Fingers reaching into a delivery robot's open door must not get between the door's gears, so the pinion under the deck needs a guard; two doors are right-handed and two are mirror images, 12,000 guards a year in all. From the pinion's axis at the deck's underside, the pinion is 32.5 mm across its teeth and reaches 14.5 mm down, and the toothed sector, 52.5 mm across, turns about an axis 20 mm ahead and 34.6 mm outboard. The deck has a 7 mm wide opening 27 mm ahead, over the upper doors a round hole but over the lower ones a 7.1 mm slot that runs fore and aft, and an M3 thread 22 mm ahead and 12 mm inboard. Door links sweep past 21 mm below. From 8.5 mm behind the axis the roof of the cabin's liner reaches over the guard on either side of a notch 27 mm wide, up to 4.6 mm below the deck.

One shape for both hands saves a second mould, so the guard is symmetrical: two windows for the sector, of which each door uses one, and two screw holes, of which an upper door uses one and a lower door both. The cost is that the unused window leaves some pinion teeth within reach, though not the mesh itself.

It is a cup of glass-filled nylon, stiff enough at 2.4 mm to take a prodding finger. Inside it is 35 mm across, 1.25 mm clear of the teeth, and its floor passes 1.1 mm under the pinion. At 18 mm depth it stays 3 mm above the links. The windows follow the sector with 2 mm to spare.

A 3 mm flange at the front carries a low peg that fits the deck's opening, so on the upper doors a single screw holds the guard without letting it turn. On the lower doors the peg can slide along its slot: with 0.2 mm of play on each side and the peg only 5 mm ahead of the screw, a guard on one screw can turn 2.3 degrees, and with the screw's own play the cup then reaches the teeth. So a second screw goes through the spare hole there, and the deck's designer is asked for a second M3 thread at each lower door, 22 mm ahead and 12 mm outboard. On two screws 24 mm apart, each with 0.2 mm of play, the cup can shift by 0.4 mm at most, which leaves 0.8 mm to the teeth. The second screw goes in with the door's arm about 18 degrees open, which leaves that hole free. Opposite the flange the rim stops 6 mm below the deck to clear the liner's roof, by 1.4 mm at the closest. That gap is too low for a whole finger, but ISO 13857 reckons that a fingertip gets 10 mm into a 6 mm slot, so it may touch the teeth 4 mm inside and, at the end next to the sector's window, the mesh about 6 mm inside. That window is open above the sector too, whose top lies 8.5 mm below the deck. So the guard alone does not keep fingers out of the mesh. The gears' designer is therefore asked for a loose plastic washer that covers the mesh from above, 33 mm across and 1 mm thick, lying on the pinion with a 20.5 mm bore round the 20 mm collar of its hub. Pushed aside by its 0.25 mm of play, it still reaches 16.25 mm from the axis, as far as the pinion's teeth. It is held on the sector until the collar comes up through it. Walls have 0.6 degrees of draft.

The model, in build123d:

```python
"""Gear guard. A cup round the pinion that keeps fingers out of the mesh; its origin lies under the deck."""

import math
from build123d import *

PIN_DRAFT = 0.6  # of bosses and their holes
CLEAR = {3: 3.4, 4: 4.5, 5: 5.5, 6: 6.6, 12: 12.5}  # clearance holes
SHAFT = (-112, 188)
MODULE, SECTOR_TEETH, PINION_TEETH, MESH_TURN = 1.25, 40, 24, 300
GUARD, GUARD_SCREW, GUARD_PEG = (17.5, 2.4, 18), (-22, 12), (-27, 7)  # inner radius, wall, depth; x and y; x and hole


def polar(centre, radius, degrees):
    return (centre[0] + radius * math.cos(math.radians(degrees)), centre[1] + radius * math.sin(math.radians(degrees)))


PINION = polar(SHAFT, MODULE * (SECTOR_TEETH + PINION_TEETH) / 2, MESH_TURN)
SIDES = (1, -1)  # right, left
Z = Vector(0, 0, 1)


def both(points):
    """Points of the right side, each followed by its twin on the left."""
    return [(p[0], side * p[1], *p[2:]) for p in points for side in SIDES]


def block(x0, x1, y0, y1, z0, z1):
    return Solid.make_box(x1 - x0, y1 - y0, z1 - z0, Plane((x0, y0, z0)))


def peg(point, way, d, length, draft=0):
    """A boss, cup or hole that is d across at point and widens along way."""
    plane = Plane(point, z_dir=way)
    if draft:
        return Solid.make_cone(d / 2, d / 2 + length * math.tan(math.radians(draft)), length, plane)
    return Solid.make_cylinder(d / 2, length, plane)


def guard_windows(grow):
    """Where the sector enters the guard, on a right and on a left door."""
    _, wall, depth = GUARD
    reach = MODULE * (SECTOR_TEETH + 2) + 4
    return [peg((x, y, wall - depth - grow), Z, reach + 2 * grow, depth + 20, 1) for x, y in both([(SHAFT[0] - PINION[0], SHAFT[1] - PINION[1])])]


radius, wall, depth = GUARD
with BuildPart() as guard:
    add(peg((0, 0, -depth), Z, 2 * (radius + wall), depth, PIN_DRAFT))
    add([peg((0, 0, wall - depth), Z, 2 * radius, depth, PIN_DRAFT), block(-10, 30, -30, 30, -6, 1), *guard_windows(0)], mode=Mode.SUBTRACT)
    with BuildSketch():
        with Locations((-25, 0)):
            RectangleRounded(14, 32, 3)
        Circle(radius + wall + 0.6, mode=Mode.SUBTRACT)
        with Locations((-radius - wall - 1, 0)):
            Rectangle(4, 10)
        with Locations(*both([GUARD_SCREW])):  # an upper door uses one, a lower door both
            Circle(CLEAR[3] / 2, mode=Mode.SUBTRACT)
    extrude(amount=-3)
    add(peg((GUARD_PEG[0], 0, 0), Z, GUARD_PEG[1] - 0.3, 1.5))

result = guard.part
```
